Right front arm of a folding quadcopter, 100,000 a year. Datum: rotor axis at the pod cover's rim; x outboard, y to the nose, z up, in mm.

- Body post: 6.1 diameter at (−76.2, 2.5), between ledges at z 5.25 and 13.65. A sprung nose, 0.7 wide, meets the root at 153° from +x when open and 261° when folded. There the body stops the arm: by its nose-side wall when open, by its leg when folded.
- Motor: 8.5 x 23, lying inboard from x −12.2, axis z 5.4, losing 1 W. Two 0.8 leads run to the post.
- Upper shaft bush: 4 x 3, from z 15. Gear rim: radius 9.7, below z 8.5.
- Covers from below: pod cover screwed at (−10.5, ±8.4), its tongue, z 4.2 to 5.4, held by the root cover's screw at (−42, 0); root cover at (−42, 0) and (−54, 0), with a label tab up to z 10.3 in the nose-side face, x −59.5 to −41.5.
- Leg: spigot 4.3 x 4.7, up to z 6.3, x 11.5 to 15.9; 10 N upward at x 9. Guard pin: 2 diameter, x 13.8.

The arm holds motor, gears and wires, so I make it a channel open below: an ABS moulding that leaves a straight-pull tool. It is 11.8 mm wide with 1.1 mm walls and widens into a round pod of 11.5 mm radius. Slots over the can and in the pod's roof let the heat out.

Saddles hang from the ceiling over the motor; the cover presses it into them. A tower under the roof holds the bush in a bore of eight flats, which the bush crushes without stretching the tower.

The root is a drum that bears on the post over 8.3 mm. It is hollow on one side only, 4.5 mm high, for the leads. Its notches are 0.4 mm deep for open and 0.3 mm for folded. They lie at 152° and 262°, a degree beyond the arm's travel at each end, so that the nose presses the arm home. At 154° and 260°, a degree inside the travel, it would draw the arm about a degree off each stop.

Behind the label tab the wall runs on, set inward, so the section isn't cut there. Beside the drum, landing gives 10 N × 80 mm / 33 mm³ = 24 MPa, against about 40 for ABS. That is to be tested.

The model, in FreeCAD:

```python
"""Front arm right. Drawn as the left arm, with y to the tail; the mirror at the end turns y to the nose."""

import math
import FreeCAD as App
import Part
from FreeCAD import Vector

THIN = 1.1  # arms, covers, camera
DRAFT = 1
RIB_DRAFT = 0.6
SEAM = 0.1  # gap at a cover's edge
SMALL_PILOT = 1.1
SMALL_BOSS = 3.3
SWEEP = 27  # of each arm from the cross axis
FRONT_FOLD = 108  # until the arm lies against the body
POD_R, POD_WALL_H, POD_H = 11.5, 19.3, 22.4
POD_ROOF = [(9.6, 20.6), (4, POD_H)]
ROOF_SLOT_R, ROOF_SLOT_W, ROOF_SLOT_ARC = 8.3, 1.3, 30
ARM_HALF = 5.9
ARM_EDGE = 1.2
FRONT_SEAM, FRONT_TOP = 5.3, 13.6
FRONT_ROOT = (-76.2, -2.5)  # hinge axis
FRONT_NECK = (-52, -63)  # the arm narrows between these
VENT_X = [-34.8 + 7.3 * k for k in range(4)]
VENT_Y, VENT_L, VENT_W, VENT_SHORT = 2.5, 4.6, 1.7, 3
EAR = (-10.5, 8.4)  # the two screws beside each pod
EAR_D, EAR_SEAT, EAR_SEAM, EAR_H, EAR_TOP = 4.9, 0.4, 1.5, 5.3, 8.5
LUG_END, LUG_HALF, GUARD_X, GUARD_D = 17, 3.5, 13.8, 2  # socket for a propeller guard
FRONT_LUG, REAR_LUG = (3.3, 7.8), (0, 8)
LABEL_X, LABEL_TOP = (-59.5, -41.5), 10.3  # tab of the front root cover
BACKING_Y, BACKING_LAP, BACKING_TAPER = -3.6, 1.5, 4.5  # the arm's wall runs on behind that tab: its inner face, and its lap and run-out at each end
COVER_SCREWS = [(-42, 0), (-54, 0)]
COVER_SEAT, COVER_BOSS_TOP, TONGUE_TOP = 3.2, 4.2, 5.4
LEG_PAD = 2 * POD_R + 0.04
DRUM_R, DRUM_H, DRUM_WALL = 5.4, 8.3, 1.2
POST_D = 6.1
JOURNAL_PLAY = 0.2
FRONT_WAY, WAY_H = (92, 1.3), 4.5  # the drum is hollow for the leads on one side only: which way, and from how far out
NOTCH_DEPTHS, NOTCH_FLOOR, NOTCH_FLANK, NOTCH_LEAD = (0.4, 0.3), 0.7, 35, -1  # open and folded; the lead, below zero, sets each a degree beyond the arm's travel, so that the nose presses the arm to its stop
NECK_WEB = (7, 2.7)  # behind the stop: from the hinge, and down from the ceiling
MOTOR_D = 8.5
MOTOR_L = 23
MOTOR_X, MOTOR_Z = -12.2, 5.4  # front face and axis
SADDLE_X = [(a + b) / 2 for a, b in zip(VENT_X, VENT_X[1:])]
BUSH_BORE, BUSH_D, BUSH_L, TOWER_D = 2, 4, 3, 6.2  # sintered bush 2 x 4 x 3
BUSH_FLATS, BUSH_CRUSH = 8, 0.09
HIGH_BUSH_Z = 15


def tan(degrees):
    return math.tan(math.radians(degrees))


def polar(radius, degrees):
    return radius * math.cos(math.radians(degrees)), radius * math.sin(math.radians(degrees))


def abreast(x, y):
    """A place on an arm and its twin across the arm's middle."""
    return [(x, y), (x, -y)]


def peg(at, root, tip, d, draft=RIB_DRAFT):
    """A drafted boss or cored hole along z, d across at its tip."""
    height = abs(tip - root)
    way = Vector(0, 0, math.copysign(1, tip - root))
    return Part.makeCone(d / 2 + height * tan(draft), d / 2, height, Vector(*at, root), way)


def bore(at, z0, z1, d):
    """A short hole or post along z, without draft."""
    return Part.makeCylinder(d / 2, z1 - z0, Vector(*at, z0))


def lead_in(at, mouth, floor, d):
    way = math.copysign(1, floor - mouth)
    return Part.makeCone(d / 2 + 0.3, d / 2 - 0.1, 0.4, Vector(*at, mouth - way * 0.1), Vector(0, 0, way))


def pilot(at, mouth, floor, d):
    """The cored hole for a thread-forming screw, d across at half its depth, with its lead-in."""
    return peg(at, mouth, floor, d - abs(floor - mouth) * tan(RIB_DRAFT)).fuse(lead_in(at, mouth, floor, d))


def inward(points, by):
    """An anticlockwise outline with every side moved inward."""
    out = []
    for a, b, c in zip(points[-1:] + points[:-1], points, points[1:] + points[:1]):
        m, n = (Vector(p[1] - q[1], q[0] - p[0], 0).normalize() for p, q in ((a, b), (b, c)))
        corner = Vector(*b, 0) + (m + n) * (by / (1 + m.dot(n)))
        out.append((corner.x, corner.y))
    return out


def joined(corners):
    """A closed wire through these corners, each a single point or the three points of an arc."""
    edges = []
    for last, corner in zip(corners[-1:] + corners[:-1], corners):
        edges.append(Part.LineSegment(last[-1], corner[0]).toShape())
        if len(corner) > 1:
            edges.append(Part.Arc(*corner).toShape())
    return Part.Wire(edges)


def rounded(points, radii):
    """A closed wire through these points, each corner rounded to its radius."""
    corners = []
    for a, b, c, r in zip(points[-1:] + points[:-1], points, points[1:] + points[:1], radii):
        if not r:
            corners.append([b])
            continue
        u, v = (a - b).normalize(), (c - b).normalize()
        half = u.getAngle(v) / 2
        reach = r / math.tan(half)
        corners.append([b + u * reach, b + (u + v).normalize() * (r / math.sin(half) - r), b + v * reach])
    return joined(corners)


def slab(points, root, tip, draft=DRAFT, radius=0):
    """A prism along z on an anticlockwise outline at its root, narrowing toward its tip."""
    lean = abs(tip - root) * tan(draft)
    base = [Vector(x, y, root) for x, y in points]
    end = [Vector(x, y, tip) for x, y in inward(points, lean)]
    if radius:
        return Part.makeLoft([rounded(base, [radius] * len(base)), rounded(end, [radius - lean] * len(end))], True, True)
    corners = [[p] for p in end]
    faces = [Part.Face(Part.makePolygon(base + base[:1]))]
    for k, (a, b, c) in enumerate(zip(base[-1:] + base[:-1], base, base[1:] + base[:1])):
        if (b - a).cross(c - b).z < 0:  # the draft opens a hollow corner into a cone
            m, n = (Vector(p.y - q.y, q.x - p.x, 0).normalize() for p, q in ((a, b), (b, c)))
            centre = Vector(b.x, b.y, tip)
            corners[k] = [centre + m * lean, centre + (m + n).normalize() * lean, centre + n * lean]
            side = Part.LineSegment(b, corners[k][0]).toShape()
            faces.append(side.revolve(b, Vector(0, 0, -1), math.degrees(m.getAngle(n))))
    for k in range(len(base)):
        faces.append(Part.Face(Part.makePolygon([base[k - 1], base[k], corners[k][0], corners[k - 1][-1], base[k - 1]])))
    faces.append(Part.Face(joined(corners)))
    shell = Part.Shell(faces)
    if shell.Volume < 0:
        shell.reverse()
    return Part.Solid(shell)


def oblong(x0, x1, y0, y1):
    (x0, x1), (y0, y1) = sorted((x0, x1)), sorted((y0, y1))
    return [(x0, y0), (x1, y0), (x1, y1), (x0, y1)]


def rib(x0, x1, y0, y1, root, tip, draft=RIB_DRAFT, radius=0):
    """A drafted rib, pad or notch along z, with these sizes at its tip."""
    return slab(inward(oblong(x0, x1, y0, y1), -abs(tip - root) * tan(draft)), root, tip, draft, radius)


def brick(x0, x1, y0, y1, z0, z1):
    return Part.makeBox(x1 - x0, y1 - y0, z1 - z0, Vector(x0, y0, z0))


def bush_seat(mouth, floor):
    """A bore of flats: the bush crushes their middles, so that the tower isn't stretched."""
    corner = (BUSH_D - BUSH_CRUSH) / 2 / math.cos(math.pi / BUSH_FLATS)
    flats = slab([polar(corner, 360 / BUSH_FLATS * (k + 0.5)) for k in range(BUSH_FLATS)], mouth, floor, 0)
    return flats.fuse(lead_in((0, 0), mouth, floor, BUSH_D))


def pod_form(inset=0):
    """The drum round the gears; with an inset, the room inside it."""
    low = -1 if inset else 0
    profile = [(0, low), (POD_R - inset - low * tan(DRAFT), low), (POD_R - inset - POD_WALL_H * tan(DRAFT), POD_WALL_H - inset / 2),
               *((r - inset / 3, z - inset * 1.05) for r, z in POD_ROOF), (0, POD_H - inset * 1.05)]
    section = Part.Face(rounded([Vector(r, 0, z) for r, z in profile], [0, 0, 1.5, 1.5, 0, 0]))
    return section.revolve(Vector(0, 0, 0), Vector(0, 0, 1), 360)


def arm_outline(root, neck, end=-8):
    back = root[1] + DRUM_R - 0.4
    return [(root[0], -ARM_HALF), (end, -ARM_HALF), (end, ARM_HALF), (neck[0], ARM_HALF), (neck[1], back), (root[0], back)]


def beam_form(inset=0):
    """The channel from pod to hinge; with an inset, the room inside it."""
    outline = inward(arm_outline(FRONT_ROOT, FRONT_NECK), inset)
    beam = slab(outline, FRONT_SEAM - bool(inset), FRONT_TOP - inset)
    if inset:
        return beam
    return beam.makeFillet(ARM_EDGE, [e for e in beam.Edges if e.BoundBox.ZMin > FRONT_TOP - 0.01 and e.BoundBox.XLength > 1])


def lug_form():
    low, high = FRONT_LUG
    return slab(oblong(POD_R - 3, LUG_END, -LUG_HALF, LUG_HALF), low, high, 2, 2)


def lug_hollow():
    low, high = FRONT_LUG
    return rib(POD_R - 3, LUG_END - THIN, THIN - LUG_HALF, LUG_HALF - THIN, low - 1, high - THIN, radius=2 - THIN)


def under_lug():
    return brick(POD_R - 3, LUG_END, -LUG_HALF, LUG_HALF, 0, FRONT_LUG[0])


def leg_pad(low=0):
    """The pod's wall inside the lug and under it."""
    return peg((0, 0), REAR_LUG[1], low, LEG_PAD + 2 * low * tan(RIB_DRAFT))


def motor_seat():
    return Part.makeCylinder(MOTOR_D / 2, MOTOR_L, Vector(MOTOR_X, 0, MOTOR_Z), Vector(-1, 0, 0))


def cradle_gap():
    """Where the pod's wall gives way to the cover's cradle."""
    return rib(-POD_R - 2, -8, -ARM_HALF, ARM_HALF, -1, FRONT_SEAM)


def label_tab(grow=0):
    """The notch in the front arm's leading wall, or the tab that fills it."""
    (x0, x1), top = LABEL_X, LABEL_TOP + grow
    lean = (LABEL_TOP - FRONT_SEAM + 1) * tan(4)
    y0, y1 = -ARM_HALF - 1, -ARM_HALF + THIN + 0.5
    profile = [(x0 - grow - lean, FRONT_SEAM - 1), (x1 + grow + lean, FRONT_SEAM - 1), (x1 + grow, top), (x0 - grow, top)]
    section = Part.Face(rounded([Vector(x, y0, z) for x, z in profile], [0, 0, 1.5 + grow, 1.5 + grow]))
    return section.extrude(Vector(0, y1 - y0, 0))


def label_backing():
    """The front arm's leading wall, set in behind the tab."""
    x0, x1 = LABEL_X[0] - BACKING_LAP, LABEL_X[1] + BACKING_LAP
    wall, ceiling = THIN * 0.6 - ARM_HALF, FRONT_TOP - THIN / 2
    plan = [(x0 - BACKING_TAPER, wall), (x1 + BACKING_TAPER, wall), (x1, BACKING_Y), (x0, BACKING_Y)]
    return slab(inward(plan, -(ceiling - FRONT_SEAM) * tan(RIB_DRAFT)), ceiling, FRONT_SEAM, RIB_DRAFT)


def at_hinge(shape, angle):
    """A shape drawn along x from the origin, turned and moved to the hinge."""
    return shape.rotated(Vector(0, 0, 0), Vector(0, 0, 1), angle).translated(Vector(*FRONT_ROOT, 0))


def detent_notches():
    """Where the leaf's nose lies on the drum, open and folded."""
    low = FRONT_SEAM
    angles = (180 + SWEEP - NOTCH_LEAD, 180 + SWEEP - FRONT_FOLD + NOTCH_LEAD)
    floor, mouth = NOTCH_FLOOR / 2 + 0.03, NOTCH_FLOOR / 2 + 0.03 + tan(NOTCH_FLANK)
    notches = []
    for angle, depth in zip(angles, NOTCH_DEPTHS):
        r = DRUM_R - 0.05 - depth
        wedge = slab([(r, -floor), (r + 1, -mouth), (r + 1, mouth), (r, floor)], low + DRUM_H, low, RIB_DRAFT)
        notches.append(at_hinge(wedge, angle))
    return notches


def lead_way():
    """The hollow in the drum's lower half that leads from the arm's channel round the post."""
    low = FRONT_SEAM
    angle, start = FRONT_WAY
    side = at_hinge(rib(start, 9, -9, 9, low - 1, low + WAY_H), angle)
    return peg(FRONT_ROOT, low - 1, low + WAY_H, 2 * (DRUM_R - DRUM_WALL)).fuse(beam_form(THIN)).common(side)


def vent_slots(z, height):
    """Cooling slots over the motor."""
    places = [(at, VENT_L) for x in VENT_X[:-1] for at in abreast(x, VENT_Y)]
    places += [(at, VENT_SHORT) for at in abreast(VENT_X[-1] - 0.7, VENT_Y)]
    slots = []
    for (x, y), length in places:
        r = VENT_W / 2
        x0, x1 = x - length / 2 + r, x + length / 2 - r
        a, b, c, d = Vector(x0, y - r, z), Vector(x1, y - r, z), Vector(x1, y + r, z), Vector(x0, y + r, z)
        curves = [Part.LineSegment(a, b), Part.Arc(b, Vector(x1 + r, y, z), c),
                  Part.LineSegment(c, d), Part.Arc(d, Vector(x0 - r, y, z), a)]
        slots.append(Part.Face(Part.Wire([curve.toShape() for curve in curves])).extrude(Vector(0, 0, height)))
    return slots


def roof_slots(z, height):
    """Cooling slots in the pod's roof."""
    r = ROOF_SLOT_W / 2
    slots = []
    for k in range(4):
        middle = 45 + 90 * k
        start, end = middle - ROOF_SLOT_ARC / 2, middle + ROOF_SLOT_ARC / 2
        a, b = (Vector(*polar(ROOF_SLOT_R + r, angle), z) for angle in (start, end))
        c, d = (Vector(*polar(ROOF_SLOT_R - r, angle), z) for angle in (end, start))
        end_tip = Vector(*polar(ROOF_SLOT_R, end), z) + Vector(*polar(r, end + 90), 0)
        start_tip = Vector(*polar(ROOF_SLOT_R, start), z) + Vector(*polar(r, start - 90), 0)
        curves = [Part.Arc(a, Vector(*polar(ROOF_SLOT_R + r, middle), z), b), Part.Arc(b, end_tip, c),
                  Part.Arc(c, Vector(*polar(ROOF_SLOT_R - r, middle), z), d), Part.Arc(d, start_tip, a)]
        slots.append(Part.Face(Part.Wire([curve.toShape() for curve in curves])).extrude(Vector(0, 0, height)))
    return slots


root, low, high = FRONT_ROOT, FRONT_SEAM, FRONT_SEAM + DRUM_H
ceiling, inner = FRONT_TOP - THIN / 2, ARM_HALF - THIN / 2

piece = pod_form().multiFuse([beam_form(), lug_form(), leg_pad().common(under_lug())])
for at in abreast(*EAR):
    web = rib(at[0] - 1.2, at[0] + 1.2, at[1], at[1] * 0.6, 0, EAR_TOP - 0.5)
    piece = piece.multiFuse([peg(at, 0, EAR_H, EAR_D - 0.1), peg(at, EAR_H, EAR_TOP, EAR_D - 1.2, 3), web])
    piece = piece.cut(bore(at, -1, EAR_SEAM, EAR_D + 0.3))
piece = piece.cut(pod_form(THIN))
piece = piece.cut(beam_form(THIN).common(rib(-90, MOTOR_X, -9, 9, -1, POD_WALL_H)))
piece = piece.cut(rib(MOTOR_X - 1, -8, THIN - ARM_HALF + 0.3, ARM_HALF - THIN - 0.3, -1, MOTOR_Z + 2.4))  # for the pinion; the wall above stops the motor
piece = piece.cut(cradle_gap())
piece = piece.cut(lug_hollow().cut(leg_pad(-2)))
piece = piece.cut(bore((GUARD_X, 0), 0, 10, GUARD_D))

# Hinge: a solid drum that bears on the shell's post over its whole height
piece = piece.fuse(peg(root, low, high, 2 * DRUM_R - 0.1))
piece = piece.cut(peg(root, low, high, POST_D + JOURNAL_PLAY))
piece = piece.cut(lead_in(root, low, high, POST_D + JOURNAL_PLAY + 0.2))
piece = piece.cut(lead_way())
for notch in detent_notches():
    piece = piece.cut(notch)
along, deep = NECK_WEB
neck_web = rib(root[0] + along - 0.55, root[0] + along + 0.55, -9, 9, high, high - THIN - deep)
piece = piece.fuse(neck_web.common(beam_form(THIN / 2)))  # backs the wall that meets the stop

# Saddles that the cover clamps the motor in, and its rear stop
for x in SADDLE_X:
    piece = piece.fuse(rib(x - 0.5, x + 0.5, -inner, inner, ceiling, MOTOR_Z + 1.5).cut(motor_seat()))
piece = piece.fuse(rib(MOTOR_X - MOTOR_L - 1.1, MOTOR_X - MOTOR_L - 0.1, -1.2, 1.2, ceiling, MOTOR_Z + 2.8))

# Tower for the upper bush
piece = piece.fuse(peg((0, 0), POD_H - THIN / 2, HIGH_BUSH_Z, TOWER_D))
piece = piece.cut(bush_seat(HIGH_BUSH_Z, HIGH_BUSH_Z + BUSH_L))
piece = piece.cut(peg((0, 0), HIGH_BUSH_Z, POD_H + 1, BUSH_BORE + 0.6))

# Screw bosses
for at, tip in zip(COVER_SCREWS, (TONGUE_TOP, COVER_BOSS_TOP)):
    piece = piece.fuse(peg(at, ceiling, tip, SMALL_BOSS))
    piece = piece.cut(pilot(at, tip, COVER_SEAT + 6.8, SMALL_PILOT))
for at in abreast(*EAR):
    piece = piece.cut(pilot(at, EAR_SEAM, EAR_SEAT + 5.6, SMALL_PILOT))

# Cooling slots over the motor and in the pod's roof
for slot in vent_slots(FRONT_TOP - THIN - 0.01, THIN + 0.1) + roof_slots(POD_WALL_H - 1, POD_H - POD_WALL_H + 1):
    piece = piece.cut(slot)

piece = piece.fuse(label_backing())
piece = piece.cut(label_tab(SEAM * 1.5).common(rib(-90, 0, -9, THIN + 0.06 - ARM_HALF, FRONT_SEAM - 1, LABEL_TOP + 0.5)))

result = piece.removeSplitter().mirror(Vector(0, 0, 0), Vector(0, 1, 0))
Part.show(result)
```
